Behind a servo motor's main housing, this part closes the motor, holds the rear bearing and the resolver, and carries the terminal box. Measured in mm behind the joint face, it mates with: a 126 H7 bore, free for 9.5, with M5 threads at ±58.5, ±38.5; a 52 × 15 bearing at 20 to 35, slid into an H7 seat from the front and held both ways; a resolver 52.4 across at 41 to 57, put in from the rear and turned to set it; a circuit board at 81, on three M3 screws evenly spaced on an 86 circle, one of them opposite the box; and a cover at 96 with a 101 spigot and M3 screws at ±33.5, ±46.5. The box's 81 × 55 footing lies 70.5 above the axis, centred at 52.5, with M3 screws 72 × 46 apart. Sunk 12 below its face sits a terminal carrier, on M3 screws at 33 and 80; beside it, at 23.5, the M4 screw for the protective earth needs bare metal under it. Winding leads with 7 × 25.4 sockets must pass from front to box. The bearing brings 230 N sideways and 160 N along the shaft. It runs at 110 °C, sealed to IP65; 5,000 a year.

Bearing, resolver and box footing need firm places in one piece, with rooms on both sides of a wall. That is a casting: A356 from a gravity die, with a core from each end and a slide for the box. Seats are then turned from both ends.

A 5 mm wall at 30 to 35 mm carries the hub. Five ribs, 3 mm wide, stiffen it; the place toward the box has none, because a curved slot 10 mm wide lets the leads and their sockets through there.

The bearing sits against a shoulder at 35 mm, with a circlip groove in front. The resolver's seat opens to the rear, with three tapped bosses for clamps round it. Three posts carry the board.

The foot plate is 6 mm thick, with a spigot and an O-ring groove. The round body leans in by 1.5° for the die and meets the foot with R8. A pocket under the box footing leads down into a well for the terminals.

The part in build123d (millimetres):

```python
"""Rear housing; z = 0 on the joint face, with z to the rear and the box toward +y.

Places that go through rear() are counted from the motor's front flange face, 208 in front of the joint.
"""

from functools import cache
from math import cos, hypot, radians, sin, sqrt, tan
from build123d import *

FLANGE = 140
RIB_W = 3
BODY_END, BODY_R, FLAT_HALF, BELLY = 208, 69, 24.5, 69.7
TIE_X, TIE_Y, TIE_RIB_R = 58.5, 38.5, 5
BODY_EDGE_R, BODY_ROOT_R = 0.8, 2
TOP_FLAT = [(0, FLANGE / 2), (FLAT_HALF, 68.7, BODY_EDGE_R)]
GATE_FLAT = [(0, BELLY + 2.4), (FLAT_HALF, BELLY + 1.3, BODY_EDGE_R)]  # as cast; milled to BELLY
STEPS = [(25, 60.7), (43, 59.8, BODY_EDGE_R), (43.5, 44.5), (TIE_X + TIE_RIB_R, TIE_Y + TIE_RIB_R, TIE_RIB_R), (TIE_X + TIE_RIB_R, 25.1), (FLANGE / 2, FLAT_HALF, BODY_EDGE_R)]
STOCK = 1.5
BORE_STOCK = 1.1
DRAFT = 1.5
CORE_DRAFT = 1.5
SHORT_DRAFT = 3
LEAD_IN = 0.5
REAR_BEARING, REAR_BEARING_AT = (25, 52, 15), 228
REAR_BEARING_END = REAR_BEARING_AT + REAR_BEARING[2]
H7 = 0.02
BORE_CLIP = (55, 2, 4.7, 2.15)  # DIN 472 52
SPIGOT_D, SPIGOT_L, SPIGOT_BORE, SPIGOT_PLAY = 126, 8, 117, 0.08  # H7/f7
TIE_THREAD = 5
RESOLVER_D = 52.4
RESOLVER_AT = 249
RESOLVER_SEAT_L = 16
HUB_END = RESOLVER_AT + RESOLVER_SEAT_L
CLAMP_CIRCLE = 62
CLAMP_ANGLES = (90, 210, 330)
CLAMP_BOSS_D, HEEL_D, HEEL_H = 9, 67.4, 0.5
FOOT_T, REAR_END, REAR_R, ROOT_R, PAD_BLEND = 6, 304, 56.8, 8, 2
FOOT_END = BODY_END + FOOT_T
COVER_X, COVER_Y, COVER_RIB_R = 33.5, 46.5, 4
REAR_TAPER = (REAR_END - FOOT_END) * tan(radians(DRAFT))
WALL_AT, WALL_T, FRONT_ROOM_D, REAR_HUB_D, REAR_HUB_AT, REAR_HUB_BORE = 238, 5, 105, 63, 221, 46
WALL_RIBS, WALL_RIB_H = (30, 150, 210, 270, 330), 12
LEAD_SLOT, NECK_POCKET, NECK_POCKET_DEPTH = (41.5, 10, 46), (52, 11.5, 26), 12  # radius, width and arc
POST_CIRCLE, POST_ANGLES, POST_D, BOARD_AT = 86, (30, 150, 270), 7.5, 289
PRY_ANGLES, PRY_W, PRY_DEPTH, PRY_ROOT = (15, 90), 6, 1.5, 52  # notches for a blade under the cover's rim
COVER_SPIGOT_D = 101
COVER_SPIGOT_L = 6
HOUSING_RING = (120, 2)
RING_SQUEEZE, RING_ROOM = 0.2, 1.35
BOX_AT, PAD_TOP, BOX_L, BOX_W, BOX_R = 260.5, 70.5, 81, 55, 3
BOX_SCREW_L, BOX_SCREW_W = 72, 46
OPENING_L = 70.6
OPENING_W = 44.6
OPENING_CORNER = 8.6
OPENING_R = 3
GASKET_W = 3.1
GASKET_SEAT = 1.2
GASKET_PLAY = 0.3
POCKET_DEPTH, FLOOR_THROUGH, CARRIER_DEPTH, WELL_AT, WELL_L, WELL_W = 12, 11, 7, 4, 35, 33
EARTH_AT = -29
EARTH_BOSS_D = 9
EARTH_BOSS_H = 2
CARRIER_SCREWS = 47
SMALL_THREAD, SMALL_DEPTH, EARTH_THREAD = 3, 8, 4
CLEARANCE = {3: 3.4, 5: 5.5}
PITCH = {3: 0.5, 4: 0.7, 5: 0.8, 8: 1.25}
UP = (Align.CENTER, Align.CENTER, Align.MIN)
DOWN = (Align.CENTER, Align.CENTER, Align.MAX)


def slope(length, angle):
    return length * tan(radians(angle))


def polar(radius, angle):
    return radius * cos(radians(angle)), radius * sin(radians(angle))


def four(x, y):
    return [(x, y), (-x, y), (-x, -y), (x, -y)]


def mirrored(half):
    """The corners of an outline that is symmetric about x."""
    return [*half, *[(x, -y, *radius) for x, y, *radius in reversed(half) if y]]


def shape(corners, plane=Plane.XY):
    """A sketch through corners (x, y), or (x, y, radius) where they are rounded."""
    area = sum(a[0] * b[1] - b[0] * a[1] for a, b in zip(corners, [*corners[1:], corners[0]]))
    with BuildSketch(plane) as sketch:
        Polygon(*[corner[:2] for corner in corners][::1 if area > 0 else -1], align=None)
        for x, y, radius in (corner for corner in corners if len(corner) == 3):
            fillet(sketch.vertices().sort_by_distance((x, y, 0))[0], radius)
    return sketch.sketch


def section(corners):
    """The half section of a round piece through corners (radius, z)."""
    return shape(corners, Plane.XZ)


def ring(bore, outside, start, end):
    return section([(bore / 2, start), (outside / 2, start), (outside / 2, end), (bore / 2, end)])


def drafted(sketch, height, angle):
    """The sketch extruded, with its sides leaning in by the draft angle."""
    base = Plane(sketch.faces()[0])
    with BuildPart() as prism:
        extrude(sketch, height)
        sides = [face for face in prism.faces() if abs(face.normal_at().dot(base.z_dir)) < 0.01]
        draft(sides, base, angle if height > 0 else -angle)
    return prism.part


def drill_depth(thread, depth):
    return depth + 3 * PITCH[thread]


def tapped_hole(thread, depth):
    """The half section of a blind tapped hole that goes down from z = 0."""
    core, bottom = (thread - PITCH[thread]) / 2, drill_depth(thread, depth)
    return section([(0, 0), (thread / 2, 0), (thread / 2, -depth), (core, -depth), (core, -bottom), (0, -bottom - slope(core, 20))])


@cache
def tap(thread, depth):
    with BuildPart() as hole:
        revolve(tapped_hole(thread, depth), Axis.Z)
    return hole.part


def groove(seat_d, o_ring, middle):
    """Root radius, start and end of an O-ring's groove in a spigot."""
    cord = o_ring[1]
    return seat_d / 2 - cord * (1 - RING_SQUEEZE), middle - cord * RING_ROOM / 2, middle + cord * RING_ROOM / 2


TIES = four(TIE_X, TIE_Y)


def body_outline(underside, plane):
    """A round with four flats, four fins and four screw ribs."""
    half = [*TOP_FLAT, *STEPS, *[(x, -y, *radius) for x, y, *radius in reversed([*underside, *STEPS])]]
    with BuildSketch(plane) as outline:
        add(shape([*half, *[(-x, *rest) for x, *rest in reversed(half) if x]]))
        Circle(BODY_R)
        fillet([v for v in outline.vertices() if abs(hypot(v.X, v.Y) - BODY_R) < 0.001], BODY_ROOT_R)
    return outline.sketch


def rib(inner, outer, top, foot):
    """A radial rib along x, from its top edge to its foot."""
    return drafted(shape([(inner, -RIB_W / 2), (outer, -RIB_W / 2), (outer, RIB_W / 2), (inner, RIB_W / 2)], Plane.XY.offset(top)), foot - top, -SHORT_DRAFT)


def rear(z):
    return z - BODY_END


PAD = Plane((0, PAD_TOP, rear(BOX_AT)), x_dir=(0, 0, 1), z_dir=(0, 1, 0))
BOX_SCREWS = four(BOX_SCREW_L / 2, BOX_SCREW_W / 2)
COVER_SCREWS = four(COVER_X, COVER_Y)
CLAMPS = [polar(CLAMP_CIRCLE / 2, angle) for angle in CLAMP_ANGLES]
POSTS = [polar(POST_CIRCLE / 2, angle) for angle in POST_ANGLES]
CARRIER_HOLES = [(WELL_AT + side * CARRIER_SCREWS / 2, 0) for side in (-1, 1)]
SPIGOT_R, REAR_SEAT_R, RESOLVER_SEAT_R = (SPIGOT_D - SPIGOT_PLAY) / 2, (REAR_BEARING[1] + H7) / 2, (RESOLVER_D + 2 * H7) / 2
HOUSING_GROOVE = groove(SPIGOT_D, HOUSING_RING, 3.5 - SPIGOT_L)
BORE_CLIP_GROOVE = (BORE_CLIP[0] / 2, rear(REAR_BEARING_AT) - BORE_CLIP[3], rear(REAR_BEARING_AT))
SPIGOT_CUT = [(SPIGOT_BORE / 2 - 1, -SPIGOT_L), (SPIGOT_R - LEAD_IN, -SPIGOT_L), (SPIGOT_R, 1 - SPIGOT_L), (SPIGOT_R, 0), (FLANGE * 0.56, 0)]
REAR_SEAT_CUT = [(REAR_SEAT_R + 2 * LEAD_IN, rear(REAR_HUB_AT) - LEAD_IN), (REAR_SEAT_R, rear(REAR_HUB_AT) + LEAD_IN), (REAR_SEAT_R, rear(REAR_BEARING_END)), (REAR_HUB_BORE / 2 - 1, rear(REAR_BEARING_END))]
HUB_FACE_AT = HUB_END - HEEL_H
RESOLVER_CUT = [((CLAMP_CIRCLE + CLAMP_BOSS_D) / 2 + 0.2, rear(HUB_END)), (HEEL_D / 2, rear(HUB_END)), (HEEL_D / 2 - HEEL_H, rear(HUB_FACE_AT)), (RESOLVER_SEAT_R + LEAD_IN, rear(HUB_FACE_AT)),
                (RESOLVER_SEAT_R, rear(HUB_FACE_AT) - LEAD_IN), (RESOLVER_SEAT_R, rear(RESOLVER_AT)), (REAR_HUB_BORE / 2 - 1, rear(RESOLVER_AT))]
COVER_SEAT_CUT = [(REAR_R + 6, rear(REAR_END)), (COVER_SPIGOT_D / 2 + 0.4, rear(REAR_END)), (COVER_SPIGOT_D / 2, rear(REAR_END) - 1),
                  (COVER_SPIGOT_D / 2, rear(REAR_END) - COVER_SPIGOT_L - 1), (COVER_SPIGOT_D / 2 - 1.5, rear(REAR_END) - COVER_SPIGOT_L - 2.5)]


def opening_corners(grow=0):
    """The eight-sided opening between pad and lid."""
    x, y, corner = OPENING_L / 2 + grow, OPENING_W / 2 + grow, OPENING_CORNER + grow * (2 - sqrt(2))
    return [(a, b, OPENING_R + grow) for a, b in mirrored([(-x, y - corner), (corner - x, y), (x - corner, y), (x, y - corner)])]


def rounded(length, width, radius, plane=Plane.XY):
    return shape([(x, y, radius) for x, y in four(length / 2, width / 2)], plane)


def curved_slot(radius, width, arc, z):
    with BuildSketch(Plane.XY.offset(z)) as slot:
        SlotArc(Edge.make_circle(radius, start_angle=90 - arc / 2, end_angle=90 + arc / 2), width)
    return slot.sketch


def front_room():
    """What the front core leaves free, up to the bearing wall."""
    front, wall, hub = -SPIGOT_L - STOCK, rear(WALL_AT), rear(REAR_HUB_AT)
    return [(0, front), (SPIGOT_BORE / 2, front), (SPIGOT_BORE / 2 - slope(-front, SHORT_DRAFT), 0, 1.5), (FRONT_ROOM_D / 2, 0, 2), (FRONT_ROOM_D / 2 - slope(wall, CORE_DRAFT), wall, 2),
            (REAR_HUB_D / 2 + slope(wall - hub, SHORT_DRAFT), wall, 2), (REAR_HUB_D / 2, hub), (REAR_SEAT_R - BORE_STOCK, hub), (REAR_SEAT_R - STOCK - 0.2, rear(REAR_BEARING_END) - STOCK),
            (REAR_HUB_BORE / 2 + 0.3, rear(REAR_BEARING_END) - STOCK), (REAR_HUB_BORE / 2, rear(RESOLVER_AT) + STOCK), (0, rear(RESOLVER_AT) + STOCK)]


def back_room():
    """What the rear core leaves free, behind the bearing wall."""
    end, wall, hub, mouth = rear(REAR_END) + STOCK, rear(WALL_AT + WALL_T), rear(HUB_END) + STOCK, COVER_SPIGOT_D / 2 - BORE_STOCK
    return [(0, end), (mouth, end), (mouth - slope(end - wall, 1), wall, 2), (REAR_HUB_D / 2 + slope(hub - wall, CORE_DRAFT), wall, 2), (REAR_HUB_D / 2, hub),
            (RESOLVER_SEAT_R - BORE_STOCK, hub), (RESOLVER_SEAT_R - STOCK - 0.2, rear(RESOLVER_AT) + STOCK), (0, rear(RESOLVER_AT) + STOCK)]


def pad_on_ribs(height):
    """The screw ribs with the flat between them, and the box pad that blends into it."""
    with BuildPart() as block:
        add(drafted(rounded(2 * (COVER_X + COVER_RIB_R + REAR_TAPER), 2 * (COVER_Y + COVER_RIB_R + REAR_TAPER), COVER_RIB_R + REAR_TAPER, Plane.XY.offset(FOOT_T)), height, DRAFT))
        add(drafted(rounded(BOX_L, BOX_W, BOX_R, PAD.offset(STOCK)), -25, -DRAFT))
        flat = next(face for face in block.faces() if face.inner_wires())
        fillet(flat.inner_wires()[0].edges(), PAD_BLEND)
    return block.part


@cache
def rear_housing_casting():
    """Drawn along the axis; a slide forms the box pad with its pocket and well."""
    end, wall = rear(REAR_END) + STOCK, rear(WALL_AT + WALL_T)
    with BuildPart() as casting:
        add(drafted(body_outline(GATE_FLAT, Plane.XY.offset(-STOCK)), FOOT_T + STOCK, DRAFT))
        add(pad_on_ribs(end - FOOT_T))
        revolve(section([(0, 1), (REAR_R + ROOT_R + 1, 1), (REAR_R + ROOT_R + 1, FOOT_T), (REAR_R, FOOT_T, ROOT_R), (REAR_R - slope(end - FOOT_T, DRAFT), end), (0, end)]), Axis.Z)
        revolve(section([(0, 0), (0, -SPIGOT_L - STOCK), (SPIGOT_R + BORE_STOCK, -SPIGOT_L - STOCK), (SPIGOT_R + STOCK, 0)]), Axis.Z)
        # the neck that ties the box pad to the foot plate; pocket, earth boss and well
        add(drafted(rounded(16, 2 * FLAT_HALF - 2, 1, Plane((0, BODY_R - 1, FOOT_T + 4), x_dir=(0, 0, 1), z_dir=(0, 1, 0))), -22, -DRAFT))
        add(drafted(shape(opening_corners(), PAD.offset(STOCK)), -POCKET_DEPTH - STOCK, SHORT_DRAFT), mode=Mode.SUBTRACT)
        with Locations(PAD.offset(-POCKET_DEPTH - 1)), Locations((EARTH_AT, 0)):
            Cone(EARTH_BOSS_D / 2 + 0.3, EARTH_BOSS_D / 2, EARTH_BOSS_H + 1, align=UP)
        with BuildSketch(PAD.offset(-POCKET_DEPTH)), Locations((WELL_AT, 0)):
            RectangleRounded(WELL_L, WELL_W, 3)
        extrude(amount=-14, taper=SHORT_DRAFT, mode=Mode.SUBTRACT)
        # the two rooms, with bearing wall and hub between them
        revolve(section(front_room()), Axis.Z, mode=Mode.SUBTRACT)
        revolve(section(back_room()), Axis.Z, mode=Mode.SUBTRACT)
        with Locations(*[Rot(0, 0, angle) for angle in WALL_RIBS]):
            add(rib(REAR_HUB_D / 2 - 1, FRONT_ROOM_D / 2 + 0.5, rear(WALL_AT) - WALL_RIB_H, rear(WALL_AT) + 1))
        with Locations(*[(x, y, wall - 1) for x, y in CLAMPS]):
            height = rear(HUB_END) + STOCK - wall + 1
            Cone(CLAMP_BOSS_D / 2 + slope(height, CORE_DRAFT), CLAMP_BOSS_D / 2, height, align=UP)
        with BuildSketch(Plane.XY.offset(rear(BOARD_AT))):
            with Locations(*[Rot(0, 0, angle) for angle in POST_ANGLES]), Locations((POST_CIRCLE / 2 + 3, 0)):
                SlotCenterToCenter(6, POST_D)
        extrude(amount=wall - rear(BOARD_AT) - 1, taper=-1)
        # curved slot for the winding's leads, and a pocket that cores out the neck
        extrude(curved_slot(*LEAD_SLOT, rear(WALL_AT) - 2), WALL_T + 3, taper=SHORT_DRAFT, mode=Mode.SUBTRACT)
        extrude(curved_slot(*NECK_POCKET, -1), NECK_POCKET_DEPTH + 1, taper=SHORT_DRAFT, mode=Mode.SUBTRACT)
    return casting.part


end = rear(REAR_END)
with BuildPart() as housing:
    add(rear_housing_casting())
    revolve(section([*SPIGOT_CUT, (SPIGOT_CUT[-1][0], -SPIGOT_L - 2), (SPIGOT_CUT[0][0], -SPIGOT_L - 2)]), Axis.Z, mode=Mode.SUBTRACT)
    revolve(ring(2 * HOUSING_GROOVE[0], SPIGOT_D + 2, *HOUSING_GROOVE[1:]), Axis.Z, mode=Mode.SUBTRACT)
    revolve(section([*REAR_SEAT_CUT, (REAR_SEAT_CUT[-1][0], REAR_SEAT_CUT[0][1])]), Axis.Z, mode=Mode.SUBTRACT)
    revolve(ring(REAR_HUB_BORE, 2 * BORE_CLIP_GROOVE[0], *BORE_CLIP_GROOVE[1:]), Axis.Z, mode=Mode.SUBTRACT)
    revolve(section([*RESOLVER_CUT, (RESOLVER_CUT[-1][0], rear(HUB_END) + 2), (RESOLVER_CUT[0][0], rear(HUB_END) + 2)]), Axis.Z, mode=Mode.SUBTRACT)
    revolve(section([*COVER_SEAT_CUT, (COVER_SEAT_CUT[-1][0], end + 2), (COVER_SEAT_CUT[0][0], end + 2)]), Axis.Z, mode=Mode.SUBTRACT)
    with Locations((0, -BELLY)):
        Box(FLANGE, 3, 3 * FOOT_T, align=(Align.CENTER, Align.MAX, Align.CENTER), mode=Mode.SUBTRACT)
    with Locations(*TIES):
        Cylinder(CLEARANCE[TIE_THREAD] / 2, FOOT_T, align=UP, mode=Mode.SUBTRACT)
    for holes, face in ((COVER_SCREWS, REAR_END), (CLAMPS, HUB_FACE_AT), (POSTS, BOARD_AT)):
        with Locations(*[(x, y, rear(face)) for x, y in holes]):
            add(tap(SMALL_THREAD, SMALL_DEPTH), mode=Mode.SUBTRACT)
    with BuildSketch(Plane.XY.offset(end)), Locations(*[Rot(0, 0, angle) for angle in PRY_ANGLES]), Locations((PRY_ROOT + PRY_W, 0)):
        SlotOverall(2 * PRY_W, PRY_W)
    extrude(amount=-PRY_DEPTH, mode=Mode.SUBTRACT)
    # pad face, gasket seat and the threads of the terminal box
    extrude(rounded(BOX_L + 2, BOX_W + 2, BOX_R, PAD), 2, mode=Mode.SUBTRACT)
    extrude(shape(opening_corners(GASKET_W + GASKET_PLAY), PAD), -GASKET_SEAT, mode=Mode.SUBTRACT)
    with Locations(PAD), Locations(*BOX_SCREWS):
        add(tap(SMALL_THREAD, SMALL_DEPTH), mode=Mode.SUBTRACT)
    with Locations(PAD.offset(-POCKET_DEPTH)):
        with Locations(CARRIER_HOLES[0]):
            add(tap(SMALL_THREAD, CARRIER_DEPTH), mode=Mode.SUBTRACT)
        with Locations(CARRIER_HOLES[1]):
            Cylinder(SMALL_THREAD / 2, FLOOR_THROUGH, align=DOWN, mode=Mode.SUBTRACT)
    with Locations(PAD.offset(EARTH_BOSS_H - POCKET_DEPTH)), Locations((EARTH_AT, 0)):
        Cylinder(EARTH_THREAD / 2, FLOOR_THROUGH + EARTH_BOSS_H, align=DOWN, mode=Mode.SUBTRACT)

result = housing.part
```
